The tilting body of a motion table has a drum behind its axis, open at the rear, that this part closes. It also helps to balance the table in front, and should add at least 2.5 N m about the tilt axis, which lies 115 ahead of the drum's rim. The rim is 194 outside and 176 inside, with six M4 on a 184 circle; parts inside come within 0.5 of its plane. Up to five flat discs, 194 x 12 and 2.8 kg each, are stacked on the outside, the first held by three M5 x 20 on a 120 circle in either of two positions 60° apart. To keep the discs 15 clear of the yoke, it may be 16 thick at most. Indoor use, 30 a year.

Because its weight is useful, the cover is a solid disc of C45 steel. At 194 x 11 it weighs 2.5 kg, and its centre lies 120.5 from the tilt axis: 2.5 x 9.81 x 0.1205 = 3.0 N m. The same disc in aluminium would give about 1 N m.

It is machined from a disc. It is too wide for the vise, so every other hole screws it down for the cut.

Six M4 screws hold it to the rim. Their counterbores are 7.4 deep, which sinks the 4 high heads well below the face, so the discs lie flat. Six M5 threads on the 120 circle give the first disc its two positions. An M5 x 20 passes 12 of disc and enters 8, so it ends inside the 11 of steel and never reaches the parts behind.

The part in CadQuery (millimetres):

```python
"""Tail cover. z = 0 lies inside the drum, 21 ahead of its rim, and z rises to the rear, away from the tilt axis."""

import math
import cadquery as cq

LEAD = 0.5  # lead-in chamfer
CLEAR = {3: 3.4, 4: 4.5, 5: 5.5, 6: 6.6, 8: 9, 10: 11, 12: 13.5}
COUNTERBORE = {3: 6, 4: 7.5, 5: 9.5, 6: 11, 8: 14, 10: 17.5}


def polar(r, angle):
    return (r * math.cos(math.radians(angle)), r * math.sin(math.radians(angle)))


def circle(pcd, count, start=0):
    return [polar(pcd / 2, start + 360 * k / count) for k in range(count)]


ROOM = 21  # height of the drum's rim, on which the cover's inner face lies
TAIL_D = 194
TAIL_COVER_T, TAIL_COVER_SINK = 11, 7.4
TAIL_COVER_SCREWS = circle(184, 6, 30)
TRIM_PCD = 120
TRIM_HOLES = circle(TRIM_PCD, 6)

cover = (
    cq.Workplane("XY", origin=(0, 0, ROOM))
    .circle(TAIL_D / 2)
    .extrude(TAIL_COVER_T)
    .edges("%CIRCLE")
    .chamfer(LEAD)
    .faces(">Z")
    .workplane(origin=(0, 0, 0))
    .pushPoints(TAIL_COVER_SCREWS)
    .cboreHole(CLEAR[4], COUNTERBORE[4], TAIL_COVER_SINK)
    .faces(">Z")
    .workplane(origin=(0, 0, 0))
    .pushPoints(TRIM_HOLES)
    .hole(5)
)

result = cover
```
